- Carries an angle encoder on the outside of a turning crank, to read how far a spring inside the actuator has twisted.
- Datum: the crank's outer face, on its axis; distances run outward.
- Crank: bore of 36 mm, of which the outer 7 mm are free. Six M4 screws on a 46 mm circle pass through this part and the crank into the output; their heads are 7 mm across.
- Encoder: 38 mm across, mounted at 12 mm, with two M3 threads on a 25 mm circle.
- An 8 mm shaft comes up the middle. The encoder's hub on it is 14 mm across, from 3 to 10 mm, with a set screw at 6 mm that a key must reach from the side.
- Load: the encoder's 80 g, and the clamping force of the M4 screws.
- Number: sixteen a year.

A wobble between encoder and shaft would read as torque, so I turn the mount from 6061-T6, with its spigot and encoder seat true to one axis. The spigot is 35.96 mm across and 3 mm long, and centres it in the crank.

The crank's own screws hold it, so it needs none of its own. They clamp through a 4 mm flange, 56 mm across. Above the flange the neck is 38 mm across, as wide as the encoder. That leaves the screw heads 0.5 mm.

The neck is hollow, with a 32 mm bore and a 3 mm wall. The heads of the encoder's two screws fit inside, under a 4 mm end wall. The hub passes through that wall in a 16 mm hole.

A 3.4 mm hole through the side of the neck, 6 mm up, gives the key its way to the set screw.

The model, in CadQuery:

```python
"""Encoder mount. z is its axis and runs outward; the crank's outer face lies at z = 38."""

import cadquery as cq

LEAD = 0.5                                 # lead-in chamfer
SLIP = 0.04
CLEAR = {3: 3.4, 4: 4.5, 5: 5.5, 6: 6.6, 8: 9}
HUB_PILOT_R = 18
CRANK_HUB_R = 28
ENCODER_R = 19
ENCODER_BORE_R = 8
CRANK_TOP_Z = 38
MOUNT_FLANGE_Z = 42
OUTPUT_ENCODER_Z = 50
ENCODER_WALL = 4
HUB_SCREW_Z = 6

PILOT_R = HUB_PILOT_R - SLIP / 2
PILOT_Z = CRANK_TOP_Z - 3

# The turned section (r, z)
ENCODER_MOUNT = [
    (ENCODER_BORE_R, OUTPUT_ENCODER_Z - LEAD),
    (ENCODER_BORE_R + LEAD, OUTPUT_ENCODER_Z),
    (ENCODER_R - LEAD, OUTPUT_ENCODER_Z),
    (ENCODER_R, OUTPUT_ENCODER_Z - LEAD),
    (ENCODER_R, MOUNT_FLANGE_Z),
    (CRANK_HUB_R - LEAD, MOUNT_FLANGE_Z),
    (CRANK_HUB_R, MOUNT_FLANGE_Z - LEAD),
    (CRANK_HUB_R, CRANK_TOP_Z + LEAD),
    (CRANK_HUB_R - LEAD, CRANK_TOP_Z),
    (PILOT_R, CRANK_TOP_Z),
    (PILOT_R, PILOT_Z + LEAD),
    (PILOT_R - LEAD, PILOT_Z),
    (16, PILOT_Z),
    (16, OUTPUT_ENCODER_Z - ENCODER_WALL),
    (ENCODER_BORE_R, OUTPUT_ENCODER_Z - ENCODER_WALL),
]

crank_holes = (
    cq.Workplane("XY", origin=(0, 0, MOUNT_FLANGE_Z))
    .polarArray(23, 30, 360, 6)
    .circle(CLEAR[4] / 2)
    .extrude(CRANK_TOP_Z - MOUNT_FLANGE_Z)
)
encoder_holes = (
    cq.Workplane("XY", origin=(0, 0, OUTPUT_ENCODER_Z))
    .polarArray(12.5, 90, 360, 2)
    .circle(CLEAR[3] / 2)
    .extrude(-ENCODER_WALL)
)
# the way to the hub's set screw
screw_hole = (
    cq.Workplane("YZ", origin=(0, 0, OUTPUT_ENCODER_Z - HUB_SCREW_Z))
    .circle(CLEAR[3] / 2)
    .extrude(ENCODER_R)
)

mount = (
    cq.Workplane("XZ")
    .polyline(ENCODER_MOUNT)
    .close()
    .revolve(360, (0, 0, 0), (0, 1, 0))
    .cut(crank_holes)
    .cut(encoder_holes)
    .cut(screw_hole)
)

result = mount
```
